- Keeps feet and hands away from a mower's blade on the left side, where the blade's circle reaches out from under the narrow chassis.
- Datum: x left of the mid-plane, y forward of the drive axle, z from the floor, in mm.
- Blade: 250 across, centred at (0, 200), cutting at z 20 to 65. It draws air from above.
- Chassis: side wall at x 89, underside at z 113, a wing ahead of y 303. Screw bosses open downward at (76, 146), (76, 199), (76, 252) and (118, 314).
- Front caster: sweeps a radius of 82 about (168, 347), up to z 108.
- Drive tyre: 260 across on the axle, from x 162 outward; it rolls 10° against the chassis.
- Grass up to 70 high must still reach the blade from the side.
- Load: about 65 N sideways at the foot when the machine turns against a post.
- Wet clippings, stones, sun. 4,000 a year.

The guard has to close the side to a foot and stay open to grass. It is a 3 mm shell: a deck and dome over the blade's circle, with an outer wall that reaches down to 38 mm. Arches about 29 mm wide, open up to z 71, leave teeth in that wall, about 80 mm outside the blade. They stop a foot but not a hand, which laid flat is about 30 mm thick and slips under them. Lower teeth would catch on the ground, so the deck carries a warning sign against reaching under it, in plain sight on this side: a triangle 37 mm wide, raised by 0.6 mm, in which a hand under a blade is left open. Yellow weatherproof foil for PP, hot-stamped on the raised face, sets it off from the dark plastic. The sign only warns: a hand that ignores it can still reach the blade.

Ribs back the two free teeth. A wide post shares its 65 N between them, which bends each to about 30 MPa at its root. A narrow post meets one tooth alone and doubles that to about 60 MPa. PP-GF30 breaks at about 80 MPa, so it carries both, the second with little to spare, and wet grass doesn't harm it.

Ahead of y 273 everything below z 110 is cut away, so the caster swings free with 2 mm over its fork. Slots in the dome's shoulder and 4.5 mm holes let air down to the blade and keep fingers out. Two tabs reach under the chassis and take four screws from below. The outer wall leans 4° and draws from the mould.

CAD program (build123d, mm):

```python
"""Left guard, in its place on the mower. Here forward is -y, so the brief's y has its sign turned; x and z are the same."""

from functools import cache
from math import cos, hypot, radians, sin, tan
from build123d import *

SIDES = (1, -1)
UP = (0, 0, 1)
DOWN = (0, 0, -1)
SKIN = 3  # wall of the guard
LIP = 2  # how far the chassis' rim stands out beyond FRONT
CORNER = 1.5
CLEAR_D = 4.4
FRONT = [(87, -88, 10), (87, -303, 62), (212, -303, 34), (212, -376, 30), (72, -401, 150)]
CHASSIS_FLOOR = 113
COMB_PITCH = 35.5
COMB_TIP = 38
COMB_ARCH = 71
TOOTH_W = 7
BLADE_Y = -200
GUARD = [(50, -322, 0), (186, -322, 0), (208, -282, 14), (213, -205, 400), (206, -146, 7), (148, -143, 20), (132, -116, 40), (98, -92, 30),
         (50, -88, 0)]
DECK = [(-340, 116, 0), (-70, 137, 0), (-70, 20, 0), (-340, 20, 0)]
DOME_R = 139
DOME = [(0, 172, 0), (60, 169, 0), (DOME_R - 3, 159, 5), (DOME_R, 134, 9), (172, 116, 0), (172, 20, 0), (0, 20, 0)]
GUARD_SILL, GUARD_FRONT, GUARD_FOOT = 110, -273, (196, 221, -155.5, -135)
DOME_SLOT_PITCH, DOME_SLOT_W, DOME_SLOT_Z, VENT_D = 5.2, 6.5, 138, 4.5
GUARD_SCREWS = [(76, -146), (76, -199), (76, -252), (118, -314)]
SIGN_AT, SIGN_H = (186, -171), 0.6  # middle of the warning sign's base, clear of the vents; height of its relief
SIGN = [(20, 0, 2), (0, 34.6, 2), (-20, 0, 2)]
SIGN_HAND = [(-5.2, 3), (3.5, 3), (9.4, 8.2), (8, 9.8), (5.2, 7.4), (5.2, 14), (3.2, 14), (3.2, 8.5), (2.4, 8.5), (2.4, 15), (0.4, 15),
             (0.4, 8.5), (-0.4, 8.5), (-0.4, 14.5), (-2.4, 14.5), (-2.4, 8.5), (-3.2, 8.5), (-3.2, 12.5), (-5.2, 12.5)]
SIGN_BLADE = [(6.5, 17), (6.5, 19), (1.2, 19), (1.2, 25), (-1.2, 25), (-1.2, 19), (-6.5, 19), (-6.5, 17)]  # with its shaft


def both(half):
    """A symmetric outline from the corners of its +x half."""
    return [*half, *((-x, y, r) for x, y, r in reversed(half))]


def oblong(u0, u1, v0, v1, r=0):
    return [(u0, v0, r), (u1, v0, r), (u1, v1, r), (u0, v1, r)]


def moved_in(corners, inset):
    """The corners (u, v, radius) of an outline, anticlockwise and moved inward by inset."""
    corners = [(*c, 0)[:3] for c in corners]
    if sum(a[0] * b[1] - b[0] * a[1] for a, b in zip(corners, corners[1:] + corners[:1])) < 0:
        corners.reverse()
    spots, moved = [Vector(u, v) for u, v, _ in corners], []
    for k, (_, _, r) in enumerate(corners):
        come, go = (spots[k] - spots[k - 1]).normalized(), (spots[(k + 1) % len(spots)] - spots[k]).normalized()
        tip = spots[k] + Vector(UP).cross(come + go) * (inset / (1 + come.dot(go)))
        moved.append((tip.X, tip.Y, max(r - inset * (1 if come.cross(go).Z > 0 else -1), 0.4) if r else 0))
    return moved


def outline(corners, inset=0, w=0):
    """A closed wire at height w through corners (u, v, radius), moved inward by inset."""
    spots, bends = [Vector(u, v, w) for u, v, _ in moved_in(corners, 0)], []
    for k, (u, v, r) in enumerate(moved_in(corners, inset)):
        come, go = (spots[k] - spots[k - 1]).normalized(), (spots[(k + 1) % len(spots)] - spots[k]).normalized()
        tip, half = Vector(u, v, w), radians(come.get_angle(go)) / 2
        bends.append((tip - come * r * tan(half), tip + (go - come).normalized() * (r / cos(half) - r), tip + go * r * tan(half)) if r else (tip,))
    edges = []
    for bend, following in zip(bends, bends[1:] + bends[:1]):
        if len(bend) == 3:
            edges.append(Edge.make_three_point_arc(*bend))
        edges.append(Edge.make_line(bend[-1], following[0]))
    return Wire(edges)


def sketch(corners, on=Plane.XY, w=0, inset=0):
    return on * Face(outline(corners, inset, w))


def section(corners, inset=0):
    """Half a section (radius, z) to revolve about z."""
    return sketch(corners, Plane.XZ, inset=inset)


def drafted(corners, w0, w1, draft=1, inset=0, on=Plane.XY):
    """The outline at w0, extruded to w1 and narrowing that way by the draft."""
    if not draft:
        return on * Solid.extrude(Face(outline(corners, inset, w0)), (0, 0, w1 - w0))
    return on * Solid.make_loft([outline(corners, inset, w0), outline(corners, inset + abs(w1 - w0) * tan(radians(draft)), w1)], ruled=True)


def post(u, v, w0, w1, d, draft=0.6, on=Plane.XY):
    """A round boss or core pin, d across at w0 and narrowing toward w1."""
    foot, long = Plane((u, v, w0), x_dir=(1, 0, 0), z_dir=(0, 0, w1 - w0)), abs(w1 - w0)
    return on * (Solid.make_cone(d / 2, d / 2 - long * tan(radians(draft)), long, foot) if draft else Solid.make_cylinder(d / 2, long, foot))


def turned(corners, u=0, v=0, inset=0):
    return Pos(u, v) * Solid.revolve(section(corners, inset), 360, Axis.Z)


def across(corners, inset=0, x0=-260, x1=260):
    """A side profile (y, z) extruded across the mower."""
    return drafted(corners, x0, x1, 0, inset, Plane.YZ)


def blended(solid, r, way=UP):
    """The solid with the rim of its top rounded."""
    top = [f for f in solid.faces() if f.normal_at().dot(Vector(way)) > 0.5]
    rim = [e for f in top for e in f.edges() if sum(e in g.edges() for g in top) == 1]
    return solid.solid().fillet(r, rim) if r > 0.5 else solid.solid()


def rib(x0, x1, y0, y1, z0, z1):
    """A rib whose root at z0 is the oblong given."""
    return drafted(oblong(*sorted((x0, x1)), *sorted((y0, y1))), z0, z1, 0.55)


def comb_gap(middle):
    """The arch between two teeth of a comb."""
    half = (COMB_PITCH - TOOTH_W) / 2
    return [(middle - half - 0.5, COMB_TIP - 10, 0), (middle + half + 0.5, COMB_TIP - 10, 0), (middle + half - 0.5, COMB_ARCH, 13),
            (middle - half + 0.5, COMB_ARCH, 13)]


FRONTAL = Plane.XZ  # u = x, v = z, w = -y


def clear_of_chassis(x, y, gap):
    """Whether a vent at x, y stays clear of the chassis' side and of its hollow corner."""
    side, wing, r = FRONT[1]
    return x > side + gap and y > wing + gap and (y > wing + r or x > side + r or hypot(x - side - r, y - wing - r) < r - gap)


@cache
def guard_form(inset=0):
    """Deck and dome as a filled body, or a body that lies inset under them; inside, the deck's rim is rounded."""
    plan, dome = drafted(GUARD, COMB_TIP - inset, 180, 4, inset - 6), turned([(r - inset * (r == 0), z, e) for r, z, e in DOME], 0, BLADE_Y, inset)
    deck = blended(plan & across(DECK, inset, 0), CORNER * (inset == SKIN))
    return deck.fuse(plan & dome).cut(drafted(both(FRONT), 185, 25, 1, -LIP - 1.1 - inset))


def guard_openings():
    """What is open under the sill."""
    return [across([(-340, 20, 0), (GUARD_FRONT + 2, 20, 0), (GUARD_FRONT - 2, GUARD_SILL, 20), (-340, GUARD_SILL, 0)], 0, 30),
            drafted([(30, 20, 0), (152, 20, 0), (148, GUARD_SILL, 16), (30, GUARD_SILL, 0)], 60, 345, 0, on=FRONTAL)]


def guard_gaps():
    """What is open between the teeth."""
    return [*(across(comb_gap(BLADE_Y - 5 + k * COMB_PITCH), 0, 195, 230) for k in (-1, 0, 1)), drafted(comb_gap(180), 125, 152, 0, on=FRONTAL)]


def dome_slots():
    slot = drafted(oblong(DOME_R - 8, DOME_R + 4, -DOME_SLOT_W / 2, DOME_SLOT_W / 2, 2), DOME_SLOT_Z, 170, -1)
    turns = [k * DOME_SLOT_PITCH for k in range(-9, 10)]
    return [Pos(0, BLADE_Y) * Rot(0, 0, a) * slot
            for a in turns if clear_of_chassis((DOME_R - 6) * cos(radians(a)), BLADE_Y + (DOME_R - 6) * sin(radians(a)), 7.5) and a < 40]


def vents():
    on_dome = [(r * cos(a), BLADE_Y + r * sin(a)) for n, r in enumerate(range(DOME_R - 13, 95, -7))
               for a in (radians((k + n % 2 / 2) * 4) for k in range(-12, 11))]
    rows = ((202, -264, 11), (194, -270, 10), (186, -278, 9), (178, -283, 8), (170, -288, 7), (162, -288, 3))  # x, first y, count
    on_deck = [(x, y + 9.5 * k) for x, y, count in rows for k in range(count)]
    return [post(x, y, 114, 170, VENT_D, 0) for x, y in on_dome + on_deck if clear_of_chassis(x, y, 8.5)]


def guard_tabs():
    """A flange under the chassis' side, and a tab under its wing"""
    (x, rear), _, (_, front), (u, v) = GUARD_SCREWS
    plans = [oblong(x - 9, x + 18, front - 9, rear + 9, 4), oblong(u - 9, u + 18, v - 9, v + 28, 4)]
    cove = blended(drafted(both(FRONT), 185, CHASSIS_FLOOR, 1, -LIP - 1.15), CORNER, DOWN)
    return [(drafted(plan, GUARD_SILL, CHASSIS_FLOOR + CORNER + 0.5, 0) & drafted(both(FRONT), 100, 120, 0, -3.5)) - cove for plan in plans]


def guard_ribs():
    """They back the two free teeth"""
    back = drafted([(213.5, COMB_TIP), (206.5, 66), (205.5, 135), (225, 135), (225, COMB_TIP)], 150, 250, 0, on=FRONTAL) & guard_form(1)
    return [rib(200, 226, y - 1.7, y + 1.7, 132, COMB_TIP) & back for y in (BLADE_Y - 5 + s * COMB_PITCH / 2 for s in SIDES)]


def warning_sign():
    """A raised triangle on the deck, open where it shows a hand under a blade; it is read from the side, and its face takes yellow foil"""
    on = Plane((*SIGN_AT, 0), x_dir=(0, 1, 0), z_dir=UP)
    field, hand, blade = (drafted(corners, 120, 140, 0, on=on) for corners in (SIGN, SIGN_HAND, SIGN_BLADE))
    return (field & across(DECK, -SIGN_H)).cut(across(DECK, 1), hand, blade)


@cache
def make_left_guard():
    with BuildPart() as guard:
        add([guard_form(), drafted(oblong(*GUARD_FOOT, 3), COMB_TIP, COMB_TIP + 4.4, 2)])
        add(guard_form(SKIN), mode=Mode.SUBTRACT)
        add([*guard_openings(), *guard_gaps()], mode=Mode.SUBTRACT)
        add([*guard_tabs(), *guard_ribs(), warning_sign()])
        add([*dome_slots(), *vents(), *(post(x, y, GUARD_SILL - 1, CHASSIS_FLOOR + 1, CLEAR_D, 0) for x, y in GUARD_SCREWS)], mode=Mode.SUBTRACT)
    return guard.part


result = make_left_guard()
```
